Please design the moving part of a relief valve that opens a cryopump's vessel below 20 kPa gauge.

It closes from outside onto a flat round face, 28 mm across, which is the datum. Ports in that face lie within a 17 mm circle. It carries a 19 × 2 mm O-ring, which must not come off in the gas stream.

A 4.25 mm guide bore runs inward through the middle, 23 mm long. Beyond it, a spring pushes inward with 5 N on a loose M4 washer, 0.8 mm thick, which this part carries. With the valve shut, the washer's near side is 25 mm below the seat. The housing's floor is 31 mm below the seat.

Under vacuum the O-ring must not be crushed. The gas is wet nitrogen at up to 65 °C. 300 a year are needed.

A disc on a stem, turned from 304 bar in one chucking, keeps the seal square to the guide and stands up to wet gas.

The 26 mm disc covers the O-ring, which is 23 mm outside. Under the disc is a dovetail: 18.6 mm at the root and 20.2 mm at the lip. The O-ring's 19 mm bore is stretched over the lip and stays on in the gas stream.

The dovetail is 1.6 mm high and is also a metal stop. Under vacuum the atmosphere presses on the 21 mm seal circle with 0.1 MPa × 346 mm² = 35 N. The 2 mm cord can still be squeezed by only 0.4 mm, or 20 percent.

A 3.2 mm groove in the 4 mm stem takes a retaining clip 25.8 mm below the seat, just behind the washer. The stem ends at 28.3 mm, clear of the housing's floor.

The valve opens at 5 N / 346 mm² = 14 kPa.

The part in build123d (millimetres):

```python
"""Relief poppet."""

from build123d import *

PLAIN_WASHER = (9, 4.3, 0.8)
RELIEF_D = 28
RELIEF_HEAD = 6
GUIDE_END = 17
RELIEF_STEM = 4
RELIEF_LIFT = 2
RELIEF_LAND = 1.6
WASHER_T = PLAIN_WASHER[2]
DOVETAIL = (20.2, 18.6)


def rod(d, start, end, at=((0, 0),), mode=Mode.ADD):
    with Locations(*[(x, y, (start + end) / 2) for x, y in at]):
        Cylinder(d / 2, abs(end - start), mode=mode)


def turned(*outline, mode=Mode.ADD):
    """Revolves an outline of (diameter, z)."""
    with BuildSketch(Plane.XZ) as half:
        Polygon(*[(d / 2, z) for d, z in outline], align=None)
    revolve(half.sketch, Axis.Z, mode=mode)


def groove(root, d, start, end):
    turned((root, start), (d + 1, start), (d + 1, end), (root, end), mode=Mode.SUBTRACT)


clip = -RELIEF_HEAD - GUIDE_END - RELIEF_LIFT - WASHER_T
with BuildPart() as poppet:
    rod(RELIEF_D - 2, RELIEF_LAND, 4.5)
    chamfer(poppet.edges().sort_by(Axis.Z)[-1], 0.8)
    turned((0, 0), (DOVETAIL[0], 0), (DOVETAIL[1], RELIEF_LAND), (0, RELIEF_LAND))  # keeps the O-ring on, and is its metal stop
    rod(RELIEF_STEM, clip - 2.5, 0)
    groove(3.2, RELIEF_STEM, clip - 0.65, clip)

result = poppet.part
```
